- Carries the driven end of a roller brush and brings in the chain's torque. It must release the roller from outside, with guard and chain left on.
- Datum: outer face of the bearing; inboard is toward the roller.
- Bearing: 15 mm bore, 14 mm wide. Inboard of it sits a loose ring 11 mm long, 15.1 mm bore, against the roller's end face 25 mm from the datum.
- Roller end: pocket 14.7 × 10.1 mm with rounded ends, 7 mm deep, and an M6 thread on the axis beyond.
- Sprocket: 15 mm bore, 25 mm long, 5 mm keyway, starting 3 mm outboard; chain line 25.4 mm outboard.
- Guard wall 35.1 mm outboard, with a 12 mm hole on the axis.
- 1.8 N·m, 4.5 N·m peak; chain pull up to 210 N; 600 rpm; wet.
- 300 a year.

To free the roller from outside, I make the stub hollow: an M6 screw runs through a 6.6 mm bore into the roller, and its head is reached through the guard's hole.

The stub is turned from stainless 304. A 19 mm collar, 3 mm thick, bears on the bearing. The inner shoulder stops 0.5 mm short of the roller, so the screw clamps collar, bearing ring and loose ring together. At 8 N·m it pulls about 6.7 kN, and friction alone holds 6,700 × 0.15 × 0.0085 = 8.5 N·m. The milled tongue, 14.6 × 10 mm and 6.5 mm long, drives if the clamp slips.

The weakest place is the keyway, with 1.2 mm of wall over the bore. Counting only the ring inside its floor, 4.5 N·m gives 44 MPa in shear and the chain pull 82 MPa in bending. The screw's clamp, carried by the whole section beside the keyway, 128 mm², adds some 50 MPa.

The outer end runs 5.5 mm past the sprocket as a rim round the screw's washers. It stops 1.6 mm from the guard, so a loose stub cannot leave the pocket.

CAD program (FreeCAD, mm):

```python
"""Drive stub."""

import FreeCAD as App
import Part
from FreeCAD import Vector

EDGE = 0.5  # lead-in chamfers
SLIP = 0.01  # off a shaft that a bearing is pushed onto by hand
CLEAR = {3: 3.4, 4: 4.5, 5: 5.5, 6: 6.6}
CORE_L = 1090
HUB_FLANGE = 3
BRUSH_END = CORE_L / 2 + HUB_FLANGE
JOURNAL = 15
BEARING_W = 14
TONGUE_W = 10
TONGUE_SPAN = 14.6
TONGUE_L = 6.5
DRAW_SINK = 12
STUB_RIM = 5.5  # round the drive end's washer; it stops on the guard before the tongue can leave its pocket
STUB_COLLAR, STUB_NECK, STUB_GAP = 19, 3, 0.5  # the stub stays clear of the roller, and clamps bearing and loose ring
KEY_W = 5
KEY_DEPTH = 3
SHORT_KEY = 20
HOUSING_NOSE = 8.5
HOUSING_LIP = 3
SEAT_FLOOR = HOUSING_LIP - HOUSING_NOSE
SEAT_TOP = SEAT_FLOOR + BEARING_W
ARM_X = 564.5
SPROCKET_L = 25
STUB_X = ARM_X + SEAT_TOP  # outer face of the brush bearings
STUB_SHOULDERS = (BRUSH_END + STUB_GAP - STUB_X, BRUSH_END - STUB_X)  # of this stub, and of the one at the roller's other end, which is not used here
SPROCKET_X = STUB_X + STUB_NECK + SPROCKET_L / 2
SHAFT_PLAY = 0.03


def rod(d, z0, z1):
    """A cylinder on the z axis."""
    return Part.makeCylinder(d / 2, z1 - z0, Vector(0, 0, z0))


def slot(length, width, height):
    """A round-ended bar along x, centred on the origin and standing on z = 0."""
    r = width / 2
    x = length / 2 - r
    outline = Part.Wire([
        Part.LineSegment(Vector(-x, -r, 0), Vector(x, -r, 0)).toShape(),
        Part.Arc(Vector(x, -r, 0), Vector(x + r, 0, 0), Vector(x, r, 0)).toShape(),
        Part.LineSegment(Vector(x, r, 0), Vector(-x, r, 0)).toShape(),
        Part.Arc(Vector(-x, r, 0), Vector(-x - r, 0, 0), Vector(-x, -r, 0)).toShape(),
    ])
    return Part.Face(outline).extrude(Vector(0, 0, height))


def keyway(d, z, length):
    """A closed DIN 6885 keyway on the +x side of a shaft."""
    cutter = slot(length, KEY_W, KEY_DEPTH + 1)
    cutter.Placement = App.Placement(Vector(d / 2 - KEY_DEPTH, 0, z), App.Rotation(Vector(0, 1, 0), 90))
    return cutter


def stub_shaft(shoulder):
    """z = 0 is the bearing's outer face; the journal is pushed through it by hand, and the tongue enters the roller."""
    tip = shoulder - TONGUE_L
    tongue = slot(TONGUE_SPAN, TONGUE_W, TONGUE_L).translated(Vector(0, 0, tip))
    tongue = tongue.makeChamfer(EDGE, [e for e in tongue.Edges if abs(e.CenterOfMass.z - tip) < 0.005])
    return tongue.fuse(rod(JOURNAL - SLIP, shoulder, 0))


end = STUB_NECK + SPROCKET_L + STUB_RIM
drive = rod(JOURNAL - SHAFT_PLAY, STUB_NECK, end)
drive = drive.makeChamfer(EDGE, [e for e in drive.Edges if abs(e.CenterOfMass.z - end) < 0.005])

stub = stub_shaft(STUB_SHOULDERS[0])
stub = stub.fuse(rod(STUB_COLLAR, 0, STUB_NECK)).fuse(drive).removeSplitter()
stub = stub.cut(keyway(JOURNAL, SPROCKET_X - STUB_X, SHORT_KEY))
stub = stub.cut(rod(CLEAR[6], STUB_SHOULDERS[0] - TONGUE_L, end))
stub = stub.cut(rod(DRAW_SINK, end - STUB_RIM, end))

result = stub
Part.show(result)
```
